Please design the soft back of the fixed handle on a one-hand pipe cutter. The palm bears on it with up to 400 N, often wet or muddy.

Datum: the cutter's blade pivot; x toward the other handle, so the palm is on the −x side, y toward the free end. The handle is 19 mm wide. Its seat runs straight from (6.8, 137.3) to (2.4, 71.5), then turns through an 11 mm radius toward (−10.4, 64). From the middle of its width the seat falls away at 1.5° to each side, as draft; its long edges are rounded at 1.2 mm and its corner at (6.8, 137.3) at 2 mm. A central ridge, 10 mm wide, stands on the seat; its crest runs (3.6, 132.5), (0.6, 88), (−5, 66).

A storage latch of 1.5 mm wire crosses the back at y = 127, with its inner face at x = −0.35. It pulls toward +x with about 4.5 N and must not slip off the free end until the handles are squeezed. We need 100,000 a year.

Wet hands and oil call for nitrile rubber, moulded in one piece and glued to the seat. The underside copies the ridge and the seat, with its 1.5° fall, its 1.2 mm edges and its 2 mm end corner. Flat across and straight to the free end, it would stand 0.2 mm off the handle at 8.3 mm from the middle, about 0.75 mm at the grip's long edges and 0.6 mm at the free end, where mud gets in and the palm can peel the rubber. The rubber stops at x = 7.6, so no thin lip laps the handle's end. The ridge locates the grip sideways and leaves roughly 3 to 3.6 mm of rubber over it along most of the length.

The back is a half-ellipse 18.6 mm wide, 0.2 mm inside the handle's sides, so no rubber edge stands proud. Its crown follows the handle from y = 64.5 to 137.

Seven ribs, 0.7 mm high at 7.7 mm pitch, wrap round the crown and give hold along the handle. A low spine joins them. Behind the latch's place, at y = 129.5, a larger bead stands 1.7 mm above the crown, and the wire has to climb it to escape. At y = 127 the crown lies about 0.1 mm below the wire, so the latch drops in beside the bead.

The model, in FreeCAD:

```python
"""Grip."""

import math

import FreeCAD as App
import Part
from FreeCAD import Vector

DRAFT, EDGE_R = 1.5, 1.2
BODY_HALF, RIDGE_HALF = 9.5, 5
SEAT = [(6.8, 137.3, 2), (2.4, 71.5, 11), (-10.4, 64, 4)]  # where the grip lies
RIDGE = [(9, 132.5, 2), (3.6, 132.5, 2.5), (0.6, 88, 60), (-5, 66, 3), (5, 64, 2)]  # under the grip
GRIP_HALF = 9.3
GRIP = [(-11.3, 64.5, 3), (-8, 72, 4.5), (-5, 80, 5.5), (-2.7, 90, 6), (-1.2, 105, 6), (-0.6, 120, 6), (-0.2, 128, 6), (0.7, 133.5, 6), (3, 137, 5.5)]
RIB_FIRST, RIB_PITCH, RIBS, RIB_D, RIB_ARC, RIB_HIGH = 77, 7.7, 7, 1.6, 9.5, 0.7
BEAD_Y, BEAD_D, BEAD_HIGH = 129.5, 3, 1.7  # the last rib, behind the latch loop, which it keeps on


def plan(corners, z=0, inset=0):
    """A sketch from its corners, each rounded by its own radius."""
    arcs = []
    for before, (x, y, r), after in zip(corners[-1:] + corners[:-1], corners, corners[1:] + corners[:1]):
        corner = Vector(x, y, z)
        back = (Vector(before[0], before[1], z) - corner).normalize()
        ahead = (Vector(after[0], after[1], z) - corner).normalize()
        half_angle = back.getAngle(ahead) / 2
        centre = corner + (back + ahead).normalize() * (r / math.sin(half_angle))
        # corners run counterclockwise; an inset shrinks outer corners and widens inner ones
        radius = r - inset if ahead.cross(back).z > 0 else r + inset
        reach = r / math.tan(half_angle)
        points = [corner + back * reach, corner, corner + ahead * reach]
        arcs.append([centre + (p - centre).normalize() * radius for p in points])
    edges = []
    for arc, following in zip(arcs, arcs[1:] + arcs[:1]):
        edges.append(Part.Arc(*arc).toShape())
        edges.append(Part.LineSegment(arc[2], following[0]).toShape())
    return Part.Wire(edges)


def plate(corners, half):
    """The near half of a cast plate, with draft and a rounded edge."""
    inset = half * math.tan(math.radians(DRAFT))
    solid = Part.makeLoft([plan(corners), plan(corners, half, inset)], True, True)
    rim = [e for e in solid.Edges if all(abs(v.Z - half) < 1e-4 for v in e.Vertexes)]
    return solid.makeFillet(EDGE_R, rim)


def x_at(line, y):
    (x0, y0, _), (x1, y1, _) = next(pair for pair in zip(line, line[1:]) if y <= pair[1][1])
    return x0 + (x1 - x0) * (y - y0) / (y1 - y0)


def grip_seat():
    """The body's side of the grip: the seat and the ridge on it."""
    seat = plate([(40, 140.5, 5), *SEAT, (-22.3, 35, 5), (40, 35, 5)], BODY_HALF)
    ridge = plate(RIDGE, RIDGE_HALF)
    origin, normal = Vector(0, 0, 0), Vector(0, 0, 1)
    return seat.fuse(seat.mirror(origin, normal)).fuse(ridge).fuse(ridge.mirror(origin, normal))


sections = []
for back, y, deep in GRIP:
    top = Vector(back + deep, y, GRIP_HALF)
    bottom = Vector(back + deep, y, -GRIP_HALF)
    ellipse = Part.Ellipse(top, Vector(back, y, 0), Vector(back + deep, y, 0))
    arc = Part.ArcOfEllipse(ellipse, 0, math.pi).toShape()
    sides = Part.makePolygon([bottom, Vector(12, y, -GRIP_HALF), Vector(12, y, GRIP_HALF), top])
    sections.append(Part.Wire([arc, *sides.Edges]))
grip = Part.makeLoft(sections, True, False, False, 8)
# the rubber stops here, so that no thin lip laps the handle's rounded end
grip = grip.cut(Part.makeBox(10, 100, 30, Vector(7.6, 50, -15)))

rib_y = [RIB_FIRST + i * RIB_PITCH for i in range(RIBS)]
for y, d, high in [*((y, RIB_D, RIB_HIGH) for y in rib_y), (BEAD_Y, BEAD_D, BEAD_HIGH)]:
    crest = x_at(GRIP, y) - high + d / 2
    axis = Vector(crest + RIB_ARC, y, 0)
    disc = Part.Face(Part.Wire(Part.makeCircle(d / 2, Vector(crest, y, 0))))
    rib = disc.revolve(axis, Vector(0, 1, 0), 90).rotated(axis, Vector(0, 1, 0), -45)
    grip = grip.fuse(rib)

curve = Part.BSplineCurve()
curve.interpolate([Vector(x_at(GRIP, y) + RIB_D / 2 - RIB_HIGH / 2, y, 0) for y in rib_y])
spine = curve.toShape()
along = spine.tangentAt(spine.FirstParameter)
spine_start = spine.valueAt(spine.FirstParameter)
profile = Part.Wire(Part.makeCircle(RIB_D / 2 - 0.1, spine_start, along))
grip = grip.fuse(Part.Wire(spine).makePipeShell([profile], True, False))
grip = grip.cut(grip_seat())

result = grip.removeSplitter()
Part.show(result)
```
